A small drone's body has a removable hatch over its electronics, and this part edges the opening, seats the hatch and keeps drizzle out. The opening is cut in a curved 1 mm ABS roof: 223 mm long, 130 mm wide in front and 124 mm behind, with corner radii of 26 and 40 mm. Depths count from the roof's outer face: the closed hatch's rim, 2.4 mm wide, ends at 1.13 mm, a flat 14 mm wide tongue at its front has its top at 4.2 mm, and a flat 10 mm bolt at its rear has its top at 3.5 mm. Tongue and shot bolt both end at the opening's edge. Strips along the roof's centre line end 5.2 mm ahead of the opening and 5.2 mm behind it, and locate the part. A landing at 100 g presses the 40 g hatch down with about 40 N. We need 200 a year, for -10 to +45 °C.

The part must follow a curved roof, yet give two flat bars something flat to pull against. Printed PA12 does both in one piece, and 200 a year would not repay a mould.

A flange 0.8 mm thick laps 5 mm under the roof all round, which gives the bond its area and fills the length between the two strips. From it a short wall drops to a ledge that reaches 3 mm into the opening, 2.1 mm below the outer face. With the hatch pressed home, its rim is 0.97 mm above that ledge, and a 1.5 mm foam strip is squeezed by about a third.

The ledge is curved, so tongue and bolt would touch it only at their edges. Two thickened lands have flat undersides instead: 24 mm wide in front at 4.0 mm depth, and 16 mm wide behind at 3.4 mm. That leaves 0.2 mm over the tongue and 0.1 mm over the bolt. Let go, the hatch rises on its foam until both bear on their lands. The rim is then 1.17 mm above the ledge in front and 1.07 mm behind, and the foam keeps a squeeze of 22% and 29%, which still closes the joint to drizzle.

The part in build123d (millimetres):

```python
"""Rear hatch frame, drawn where it sits in the drone: x runs aft from the nose, with the opening from 368 to 591, y to the right, and z up from the propeller's axis."""

import functools
import math
from bisect import bisect
from build123d import *

SIDES = (-1, 1)  # left, right
CUT = Mode.SUBTRACT
HULL = [(24, 18.5, 18.5, -16, 0, 18.5, 2, 2), (31, 21, 21, -21, 0, 21, 2, 2), (40, 25, 25, -27, 0, 24.5, 2, 2.1), (60, 32, 30, -34, 0, 29, 2.2, 2.8),
        (110, 45, 41, -38, 1, 35.5, 2.4, 4), (160, 56, 48, -42, 3, 40, 2.5, 5), (225, 69, 55, -50, 6, 45, 2.5, 7), (300, 81, 65, -51, 8, 48, 2.6, 8),
        (350, 84.5, 67, -51, 8, 48, 2.7, 8), (420, 85, 67, -51, 6, 48, 2.7, 8), (480, 84.5, 65, -51, 3, 46.5, 2.7, 8), (540, 81, 58, -51, 0, 44, 2.6, 8),
        (630, 63, 46, -49, 2, 38, 2.5, 7), (700, 50, 37, -39, 4, 32.5, 2.5, 5), (775, 38, 29, -28, 6, 28, 2.5, 3.5), (890, 25, 22, -11, 9, 25, 2.5, 2.7),
        (980, 16, 15, -1, 12, 24, 2.5, 2.5), (1015, 12, 12, 3, 13, 23, 2.6, 2.6), (1056, 10, 10, 7, 14, 21, 2.8, 2.8)]
SHELL_WALL = 1
SHELL_DRAFT = 2
BOND = 0.18  # bond line on a shell's free inner face
LINER = SHELL_WALL + BOND  # depth of every frame below the skin
FRAME_WALL = 0.8
REAR_HATCH = (368, 591, 65, 62, 26, 40)
LEDGE = 3
FRAME_LAP = 5
LEDGE_DEPTH = 2.1
TONGUE_SET = 13
TONGUE_DEPTH = 4.2
LATCH_SET = 26
LATCH_W = 10
KEEPER_DEPTH = 3.4


def tan(angle):
    return math.tan(math.radians(angle))


def polar(radius, angle):
    return radius * math.cos(math.radians(angle)), radius * math.sin(math.radians(angle))


def slab(x, y, z):
    """A block between two values on each axis."""
    (x0, x1), (y0, y1), (z0, z1) = sorted(x), sorted(y), sorted(z)
    return Solid.make_box(x1 - x0, y1 - y0, z1 - z0, Plane((x0, y0, z0)))


def span(size, centre=0):
    return centre - size / 2, centre + size / 2


def blend(rows, x):
    """The row at x, on curves that pass through the given rows and never overshoot them."""
    k = min(max(bisect([r[0] for r in rows], x) - 1, 0), len(rows) - 2)

    def rate(i):
        return [(v - u) / (rows[i + 1][0] - rows[i][0]) for u, v in zip(rows[i], rows[i + 1])]

    def slope(i):
        if i in (0, len(rows) - 1):
            return rate(max(i - 1, 0))
        return [2 * p * q / (p + q) if p * q > 0 else 0 for p, q in zip(rate(i - 1), rate(i))]

    h = rows[k + 1][0] - rows[k][0]
    t = (x - rows[k][0]) / h
    return [(1 + 2 * t) * (1 - t) ** 2 * a + t * (1 - t) ** 2 * h * p + t * t * (3 - 2 * t) * b + t * t * (t - 1) * h * q
            for a, b, p, q in zip(rows[k], rows[k + 1], slope(k), slope(k + 1))]


def skin_point(rows, x, angle, draft, depth=0):
    """A point of the right half of a section, from -90 (keel) to 90 (spine), at a depth below the skin."""
    if depth:
        p = skin_point(rows, x, angle, draft)
        along = skin_point(rows, x, min(angle + 0.1, 90), draft) - skin_point(rows, x, max(angle - 0.1, -90), draft)
        out = Vector(0, along.Z, -along.Y).normalized()
        q = p - out * depth * math.hypot(1, (skin_point(rows, x + 1, angle, draft) - p).dot(out))
        return Vector(x, 0, q.Z) if abs(angle) == 90 else q
    _, wide, floor, bottom, mid, top, above, below = blend(rows, x)
    power, high = (above, top - mid) if angle >= 0 else (below, bottom - mid)
    c, s = (abs(v) for v in polar(1, angle))
    u, v = (w / (c ** power + s ** power) ** (1 / power) for w in (c, s))
    y = u * (wide if angle >= 0 else wide - (wide - floor) * v ** 1.5)
    return Vector(x, y, mid + v * (high - math.copysign(y * tan(draft), high)))


def stations(start, end, count):
    """Places along a body, closer together toward its ends."""
    return [start + (end - start) * (1 - math.cos(math.pi * (0.06 + 0.88 * k / count)) / math.cos(0.06 * math.pi)) / 2 for k in range(count + 1)]


def body(rows, depth=0, draft=0, count=20):
    """A smooth solid along x through the rows."""
    wires = []
    for x in stations(rows[0][0], rows[-1][0], count):
        right = [skin_point(rows, x, 7.5 * k - 90, draft, depth) for k in range(25)]
        ends = [Vector(0, 1, tan(draft)) * right[1].Y, Vector(0, -1, tan(draft)) * right[-2].Y]
        wires.append(Wire([Edge.make_spline([Vector(x, side * p.Y, p.Z) for p in right], [Vector(0, side * t.Y, t.Z) for t in ends], parameters=list(range(25)), scale=False) for side in SIDES]))
    return Solid.make_loft(wires)


@functools.cache
def hull(depth=0):
    return body(HULL, depth, SHELL_DRAFT, 40)


def hull_outline(x, depth=0):
    """(y, z) up the right half of the fuselage."""
    return [(p.Y, p.Z) for p in (skin_point(HULL, x, 3 * k - 90, SHELL_DRAFT, depth) for k in range(61))]


def hull_top(x, y=0):
    return blend(hull_outline(x)[:30:-1], abs(y))[1]


def lining(region, outer=LINER, inner=LINER + FRAME_WALL):
    """The layer of the fuselage between two depths, inside a region."""
    return (hull(outer) & region) - hull(inner)


def deck(x):
    """On the fuselage's spine, sloping with it."""
    return Pos(x, 0, hull_top(x)) * Rot(0, -math.degrees(math.atan((hull_top(x + 10) - hull_top(x - 10)) / 20)), 0)


def tongue_frame(hatch):
    return deck(hatch[0] + TONGUE_SET)


def latch_frame(hatch):
    """On the roof's centre line, 26 mm ahead of the shot bolt's tip."""
    return deck(hatch[1] - LATCH_SET / 2) * Pos(-LATCH_SET / 2, 0, 0)


def hatch_outline(hatch, grow=0):
    front, rear, front_half, rear_half, front_r, rear_r = hatch
    with BuildSketch(mode=Mode.PRIVATE) as outline:
        Polygon((front, -front_half), (rear, -rear_half), (rear, rear_half), (front, front_half), align=None)
        fillet(outline.vertices().group_by(Axis.X)[0], front_r)
        fillet(outline.vertices().group_by(Axis.X)[-1], rear_r)
        if grow:
            offset(amount=grow)
    return outline.face()


def hatch_prism(hatch, grow=0):
    return Solid.extrude(hatch_outline(hatch, grow).moved(Pos(0, 0, 15)), (0, 0, 50))


def hatch_frame(hatch, *straps):
    """Bonded under the opening: a sunk ledge for the gasket, with flat lands for tongue and bolt."""
    opening, under = hatch_prism(hatch), LEDGE_DEPTH + FRAME_WALL
    with BuildPart() as frame:
        add(lining(solid_of([hatch_prism(hatch, FRAME_LAP), *straps], [hatch_prism(hatch, FRAME_WALL / 2)])))
        add(lining(hatch_prism(hatch, FRAME_WALL) - opening, LINER + FRAME_WALL / 3, under - FRAME_WALL / 3))
        add(lining(hatch_prism(hatch, FRAME_WALL / 2) - hatch_prism(hatch, -LEDGE), LEDGE_DEPTH, under))
        lands = [tongue_frame(hatch) * slab((-TONGUE_SET - 3, -TONGUE_SET + LEDGE - 0.4), span(24), (-TONGUE_DEPTH + 0.2, 0)),
                 latch_frame(hatch) * slab((LATCH_SET - LEDGE + 0.4, LATCH_SET + 3), span(LATCH_W + 6), (-KEEPER_DEPTH, 0))]
        add([hull(LEDGE_DEPTH + FRAME_WALL / 3) & land for land in lands])
        add([(hull(LINER + FRAME_WALL / 2) & land) - hatch_prism(hatch, FRAME_WALL / 4) for land in lands])
    return frame.part


def solid_of(plus, minus=()):
    with BuildPart() as part:
        add(list(plus))
        if minus:
            add(list(minus), mode=CUT)
    return part.part


result = hatch_frame(REAR_HATCH)
```
